This bulkhead closes the rear of a drone's fuselage and carries its petrol engine. Heights here are from the crankshaft's axis, widths from the centreline. The shell around it is 199 mm wide inside, from 128 mm below to 31 mm above. It tapers to the rear: over 6 mm of length each side comes in by 1.4 mm and the belly rises by 2.2 mm. Four rubber mounts with M6 screws sit at ±56, 6 up, and ±45, 88 down. A lead, a fuel line and a second lead pass in grommets for 10 mm holes at -22 and 22, both 4 up, and at -6, 16 up. Below, it stands on a landing-gear block, 12 mm high, whose top is 104 down and which measures 113.5 mm across with its side plates. These are 4.8 mm thick and hang 5 mm lower than the block. The engine weighs 3.5 kg and pushes with up to 100 N; a hard landing brings 600 N up through the block. Petrol and oil reach the rear face. A petrol tank of 0.2 litres stands 17 mm ahead of the front face. Yearly need: 60.

Spilt fuel should stay on the engine's side, so the plate has no lightening window, only the seven holes that the neighbours ask for: four of 6.6 mm for the M6 screws and three of 10 mm for grommets.

I take 6 mm birch plywood, laser-cut. It is light and stiff across a 199 mm span, and its edge gives a 6 mm wide glue line to the shell. The laser cuts that edge square and the shell tapers, so they touch only at the rear face; thickened epoxy must fill the wedge ahead of that, up to 1.4 mm at the sides and 2.2 mm at the belly. Aluminium of the same weight would be about 1.5 mm thick, with too thin an edge to bond. A notch 113.8 mm wide lets the plate sit down over the landing-gear block. There 600 N on 104 x 6 mm is about 1 MPa, which plywood bears easily.

Two-pack paint keeps petrol and oil out of the wood. The notch leaves a gap of about 12 mm under the block, and the belly falls forward, so the plate stops splashes but neither fumes nor fuel that runs down its rear face: that drains through the gap toward the tank. The plate can't close the gap itself: it comes down over the block from above, and its square-cut edge would leave less than 2 mm of wood under each side plate. I therefore ask the landing gear's designer for a further piece, which the drone doesn't have yet: a painted strip of 4 mm plywood, within the plate's thickness and so 1 mm clear of the landing gear's spacers. It is to be 103 mm long, to fit between the side plates, 11 mm high in the middle and 8 mm at its ends, with its lower edge curved to the belly. It must be stuck under the block before the shell's halves close round both, and bedded in petrol-proof sealant, which also fills the 4 mm left under each side plate. Fuel that it holds back can leave through the belly, by the 0.5 mm of play round the two spacers behind it, so the sealant must stay out of their holes. Until the strip is in place, spilt fuel doesn't stay on the engine's side, and the drone must not be fuelled. Even then the plate is no seal against fumes, and it is not rated against fire.

The model, in OpenSCAD:

```openscad
// Firewall. x aft, y to the right, z up from the ground; the crankshaft's axis is at z = 398.

$fn = 96;

BOND = 0.06;  // glue line
DRAFT = 2;  // degrees, of the shell's halves
THICK_PLY = 6;
// x, half width, belly, top, fullness
FUSELAGE = [
    [-642, 0, 254, 254, 2], [-635, 20, 236, 273, 2], [-616, 42, 218, 296, 2.1], [-575, 68, 200, 326, 2.3],
    [-500, 96, 189, 362, 2.6], [-400, 116, 188, 399, 2.9], [-280, 129, 193, 434, 3.2], [-160, 135, 200, 455, 3.6],
    [-20, 137, 204, 463, 4], [120, 135, 209, 459, 4.2], [260, 123, 227, 449, 4.2], [340, 109, 255, 437, 4.2],
    [402, 95, 278, 427, 4.2]
];
FUSELAGE_WALL = 1.5;
TENON_PLAY = 0.25;
REAR_BOW = [376, 262, 70];
SPACER_L = 20;
LEG_PLATE = [36, 104, 12];
KEEL_T = 4.76;
FIREWALL_X = REAR_BOW[0];
FILTER_AT = [22, 402];
IGNITION_LEAD_AT = [-22, 402];
ALTERNATOR_LEAD_AT = [-6, 414];
GROMMET_D = 10;
BUFFER_AT = [[-56, 404], [56, 404], [-45, 310], [45, 310]];
FAR = 3000;
CLEARANCE_M6 = 6.6;
SPLINE_STEPS = 12;  // facets between two points of the rim

// Index of the last value that is not above x
function interval(values, x) =
    min(max(len([for (v = values) if (v <= x) 1]) - 1, 0), len(values) - 2);

function chord(rows, m, i) = (rows[m + 1][i] - rows[m][i]) / (rows[m + 1][0] - rows[m][0]);

function rate(rows, j, i) =
    let (p = chord(rows, max(j - 1, 0), i), q = chord(rows, min(j, len(rows) - 2), i))
    p * q > 0 ? 2 * p * q / (p + q) : 0;

function hermite(a, b, slope_a, slope_b, t) =
    (1 + 2 * t) * pow(1 - t, 2) * a + t * pow(1 - t, 2) * slope_a
    + t * t * (3 - 2 * t) * b + t * t * (t - 1) * slope_b;

// The other columns of rows at x, on a curve through them that never overshoots.
function blend(rows, x) =
    let (
        k = interval([for (r = rows) r[0]], x),
        h = rows[k + 1][0] - rows[k][0],
        t = (x - rows[k][0]) / h
    )
    [for (i = [1 : len(rows[0]) - 1])
        hermite(rows[k][i], rows[k + 1][i], h * rate(rows, k, i), h * rate(rows, k + 1, i), t)];

// A point of a hull's right side at x, turn degrees above its widest line.
function hull_point(rows, x, turn) =
    let (
        nose = rows[0][0],
        b = blend([for (r = rows) [sqrt(r[0] - nose), r[1], r[2], r[3], r[4]]], sqrt(x - nose)),
        width = b[0], belly = b[1], top = b[2], full = b[3],
        c = cos(turn),
        s = sin(turn),
        r = pow(pow(abs(c), full) + pow(abs(s), full), -1 / full)
    )
    [x, width * r * c, (belly + top) / 2 + ((top - belly) / 2 - tan(DRAFT) * width * r * c) * r * s];

function hull_normal(rows, x, turn) =
    let (
        point = hull_point(rows, x, turn),
        n = cross(hull_point(rows, x, turn + 0.01) - point, hull_point(rows, x + 0.01, turn) - point)
    )
    n / norm(n);

// y and z of the point at x that lies depth under the skin; source closes in on the skin's point above it.
function inner_point(rows, x, turn, depth, source, rounds = 5) =
    let (
        n = hull_normal(rows, source, turn),
        next = x + depth * n[0]
    )
    rounds > 1
        ? inner_point(rows, x, turn, depth, next, rounds - 1)
        : let (p = hull_point(rows, next, turn) - n * depth) [p[1], p[2]];

function hull_section(rows, depth, x) =
    [for (k = [-12 : 12]) inner_point(rows, x, 7.5 * k, depth, x)];

// Three sections between each two rows
function hull_stations(rows) =
    let (nose = rows[0][0])
    [for (j = [0 : len(rows) - 2], k = [1 : 3])
        let (a = sqrt(rows[j][0] - nose), b = sqrt(rows[j + 1][0] - nose))
        nose + pow(a + (b - a) * k / 3, 2)];

// y and z of the right half of a hull's section at x, from belly to top.
function hull_rim(rows, depth, x) =
    let (
        xs = hull_stations(rows),
        k = interval(xs, x),
        t = (x - xs[k]) / (xs[k + 1] - xs[k]),
        a = hull_section(rows, depth, xs[k]),
        b = hull_section(rows, depth, xs[k + 1]),
        last = len(a) - 1
    )
    [for (i = [0 : last])
        let (p = a[i] + (b[i] - a[i]) * t)
        [i > 0 && i < last ? p[0] : 0, p[1]]];

// Slopes of a cubic spline through p; those at its ends stay as given.
function spline_slopes(p, m, rounds = 40) =
    rounds == 0 ? m :
    spline_slopes(p, [for (i = [0 : len(p) - 1])
        i == 0 || i == len(p) - 1 ? m[i] : (3 * (p[i + 1] - p[i - 1]) - m[i - 1] - m[i + 1]) / 4], rounds - 1);

function spline(p) =
    let (
        e = len(p) - 1,
        start = (-11 * p[0] + 18 * p[1] - 9 * p[2] + 2 * p[3]) / 6,
        end = (11 * p[e] - 18 * p[e - 1] + 9 * p[e - 2] - 2 * p[e - 3]) / 6,
        m = spline_slopes(p, [for (i = [0 : e])
            i == 0 ? start : i == e ? end : (p[i + 1] - p[i - 1]) / 2])
    )
    concat(
        [for (i = [0 : e - 1], j = [0 : SPLINE_STEPS - 1])
            hermite(p[i], p[i + 1], m[i], m[i + 1], j / SPLINE_STEPS)],
        [p[e]]
    );

// The section that a plate across the hull fills.
module bulkhead(rows, wall, x, thick) {
    front = hull_rim(rows, wall + BOND, x - thick / 2);
    back = hull_rim(rows, wall + BOND, x + thick / 2);
    middle = [0, (front[0][1] + front[len(front) - 1][1]) / 2];
    rim = [for (i = [0 : len(front) - 1])
        norm(front[i] - middle) <= norm(back[i] - middle) ? front[i] : back[i]];
    right = spline(rim);
    left = [for (i = [len(right) - 2 : -1 : 1]) [-right[i][0], right[i][1]]];
    polygon(concat(right, left));
}

function leg_top(bow) = bow[1] + SPACER_L + LEG_PLATE[2];

// A plate across the fuselage. holes: y, z, d
module ring_frame(x, holes, bow) {
    notch = LEG_PLATE[1] + 2 * KEEL_T + TENON_PLAY;
    translate([x, 0, 0])
        rotate([90, 0, 90])
            linear_extrude(height = THICK_PLY, center = true)
                difference() {
                    bulkhead(FUSELAGE, FUSELAGE_WALL, x, THICK_PLY);
                    // the landing-gear block and its side plates lie in this notch
                    translate([-notch / 2, leg_top(bow) - FAR])
                        square([notch, FAR]);
                    for (h = holes)
                        translate([h[0], h[1]])
                            circle(d = h[2]);
                }
}

FIREWALL_GROMMETS = [IGNITION_LEAD_AT, FILTER_AT, ALTERNATOR_LEAD_AT];

holes = concat(
    [for (p = BUFFER_AT) [p[0], p[1], CLEARANCE_M6]],
    [for (p = FIREWALL_GROMMETS) [p[0], p[1], GROMMET_D]]
);

// The plate alone: the gap under the landing-gear block stays open until a strip, a piece of its own, is added
ring_frame(FIREWALL_X, holes, REAR_BOW);
```
